Each of a small rover's three wheel bogies swings 20 degrees each way on a shaft of this kind, so three are needed a year. Measured outward from the body's wall, the shaft runs in a bronze bush of 12 mm bore that reaches from -14 to 6 mm. A 4 mm spring pin across the shaft, just behind the bush, keeps it in and acts as the swing's stop. The bogie's 10 mm round rod crosses the shaft's axis at 29 mm, parallel to that pin, and has a tapped M4 hole for a screw along the axis. The shaft may reach 25 mm into the body. At touchdown one bogie may carry the whole 35 N, 33 mm out from the wall. Rocks and sand are near.

The shaft has two jobs and two diameters. In the bush it is 11.96 mm. The load acts 27 mm beyond the bush's mouth: 35 x 27 = 0.95 N m, or about 6 MPa, so 6061-T6 aluminium is ample even with knocks.

Outside it grows to 18 mm, which leaves 4 mm of metal on each side of the 10.1 mm cross hole for the rod. The step is also the thrust face. It stands 0.2 mm off the bush, and the pin 0.2 mm behind it, so the bogie swings freely with 0.4 mm of end play.

An M4 screw enters from the outer end, its head sunk 2.5 mm, and draws the rod tight in its hole. Behind the pin's centre 5 mm of shaft remains.

It is turned from bar, with the axial hole made in the same setting; the two parallel cross holes are drilled in a jig.

The model, in CadQuery:

```python
"""Pivot shaft."""

import cadquery as cq

M4_CLEAR = 4.3
LEAD_IN = 0.5
BOGIE_OUT = 29
BOSS_T = 6
BUSH = (12, 16, 20)
PIVOT_D, PIVOT_PLAY = 18, 0.2
PIVOT_PIN = (4, 24, 0.8, 0.75)  # ISO 8752 spring pin: diameter, length, wall, taper
ROD_BORE = 10.1
CAP_H = 20
SINK_D = 8
SINK = 2.5

BUSH_END = BOSS_T - BUSH[2]
PIN_Z, PIVOT_END = BUSH_END - PIVOT_PLAY - PIVOT_PIN[0] / 2, BOGIE_OUT + CAP_H / 2
PIVOT_OUTSIDE = [
    (BUSH[0] / 2 - 0.02 - LEAD_IN, PIN_Z - 5),
    (BUSH[0] / 2 - 0.02, PIN_Z - 5 + LEAD_IN),
    (BUSH[0] / 2 - 0.02, BOSS_T + PIVOT_PLAY),
    (PIVOT_D / 2 - LEAD_IN, BOSS_T + PIVOT_PLAY),
    (PIVOT_D / 2, BOSS_T + PIVOT_PLAY + LEAD_IN),
    (PIVOT_D / 2, PIVOT_END - 1),
    (PIVOT_D / 2 - 1, PIVOT_END),
]

shaft = (
    cq.Workplane("XZ")
    .polyline([(0, PIN_Z - 5), *PIVOT_OUTSIDE, (0, PIVOT_END)])
    .close()
    .revolve(360, (0, 0, 0), (0, 1, 0))
    .copyWorkplane(cq.Workplane("YZ", origin=(PIVOT_D / 2, 0, BOGIE_OUT)))
    .hole(ROD_BORE, PIVOT_D)
    .copyWorkplane(cq.Workplane("XY", origin=(0, 0, PIVOT_END)))
    .cboreHole(M4_CLEAR, SINK_D, SINK, CAP_H / 2)
    .copyWorkplane(cq.Workplane("YZ", origin=(BUSH[0] / 2, 0, PIN_Z)))
    .hole(PIVOT_PIN[0], BUSH[0])
)

result = shaft
```
